This plate closes the wet end of a drinking-water pump toward its motor and carries the fixed seat of the shaft seal. The datum is the iron face behind it.
- Iron face: flat from a 38 mm hole out to a locating bore of 120.7 mm, 4 mm deep.
- Casing sleeve: 125 mm bore, ending 4 mm in front of the datum. A 119.5 x 3 mm O-ring, centred 6 mm in front, seals plate to sleeve.
- Seal seat: 27.6 mm head, 23.5 x 2.5 mm O-ring on a 24 mm land, shoulder 8.5 mm behind the datum. Its tail, 19.6 mm with flats 17.6 mm apart, must not turn.
- Wave spring: 113 mm outside, 96 mm bore, 3 mm high, 800 N, held by a cup ending 4.5 mm in front.
- A 30 mm disc turns 11.5 mm behind the datum; seal drips must reach it.
- 16 bar working, 24 bar proof.
- Removable from the front; 20,000 a year.

Because the iron face backs nearly the whole disc, 1.5 mm sheet is enough. I deep draw it from 304, which suits drinking water, and pierce the hole afterwards.

The rim is 120.4 mm outside. That leaves 2.3 mm to the sleeve, so the 3 mm O-ring is squeezed 23%. The corner bend ends 3.5 mm from the datum and the rim is 13 mm deep, so the O-ring lies wholly on straight wall. Behind the O-ring only the inside sees pressure: 2.4 x 58.7/1.5 = 94 MPa of hoop stress at proof, well under yield.

Inside the rim the front is flat out to 113.4 mm, just enough for the 113 mm spring.

The centre is a pocket of 28 mm bore with its inner floor 8.5 mm behind the datum. Its seat O-ring gets a 2 mm gap. The 20 mm hole has flats 18 mm apart that hold the seat's tail. Outside, the pocket measures 31 mm, leaving 3.5 mm all round in the iron's hole for drips.

The part in OpenSCAD (millimetres):

```openscad
// Cover plate.

$fn = 192;

COVER_T = 1.5;
COVER_R = 60.2;
COVER_RIM = 13;
POCKET_D = 28;
POCKET_L = 10;
SEAT_HOLE = 20;
SEAT_FLATS = 18;

BEND_STEPS = 12;
eps = 0.01;

COVER_PLATE = [
    [0, -POCKET_L + COVER_T / 2],
    [POCKET_D / 2 + COVER_T / 2, -POCKET_L + COVER_T / 2],
    [POCKET_D / 2 + COVER_T / 2, COVER_T / 2],
    [COVER_R - COVER_T / 2, COVER_T / 2],
    [COVER_R - COVER_T / 2, COVER_RIM]
];

function unit(v) = v / norm(v);
function left(v) = [-v[1], v[0]];

// The arc round corner p, from direction u to direction v: r on the middle line, drawn d to its left.
function bend(p, u, v, r, d) =
    let (
        turn = u[0] * v[1] - u[1] * v[0],
        s = sign(turn),
        angle = s * acos(u * v),
        centre = p + (v - u) * r / abs(turn)
    )
    [for (i = [0 : BEND_STEPS])
        let (a = angle * i / BEND_STEPS)
        centre - (s * r - d) * left(u * cos(a) + left(u) * sin(a))];

// The bent path, moved d to its left.
function side(path, radii, d) =
    let (
        n = len(path),
        dirs = [for (i = [0 : n - 2]) unit(path[i + 1] - path[i])]
    )
    concat(
        [path[0] + d * left(dirs[0])],
        [for (i = [1 : n - 2])
            each bend(path[i], dirs[i - 1], dirs[i], radii[i - 1], d)],
        [path[n - 1] + d * left(dirs[n - 2])]
    );

function reversed(list) = [for (i = [len(list) - 1 : -1 : 0]) list[i]];

// A round pressing: the (radius, z) corners of its middle line, and the inner radius of each bend.
module drawn(path, thickness, radii) {
    middle = [for (r = radii) r + thickness / 2];
    rotate_extrude()
        polygon(concat(
            side(path, middle, thickness / 2),
            reversed(side(path, middle, -thickness / 2))
        ));
}

module flatted(d, flats) {
    intersection() {
        circle(d = d);
        square([flats, 2 * d], center = true);
    }
}

difference() {
    drawn(COVER_PLATE, COVER_T, [2, 2, 2]);
    // the flats stop the seat from turning
    translate([0, 0, -POCKET_L - eps])
        linear_extrude(POCKET_L + eps)
            flatted(SEAT_HOLE, SEAT_FLATS);
}
```
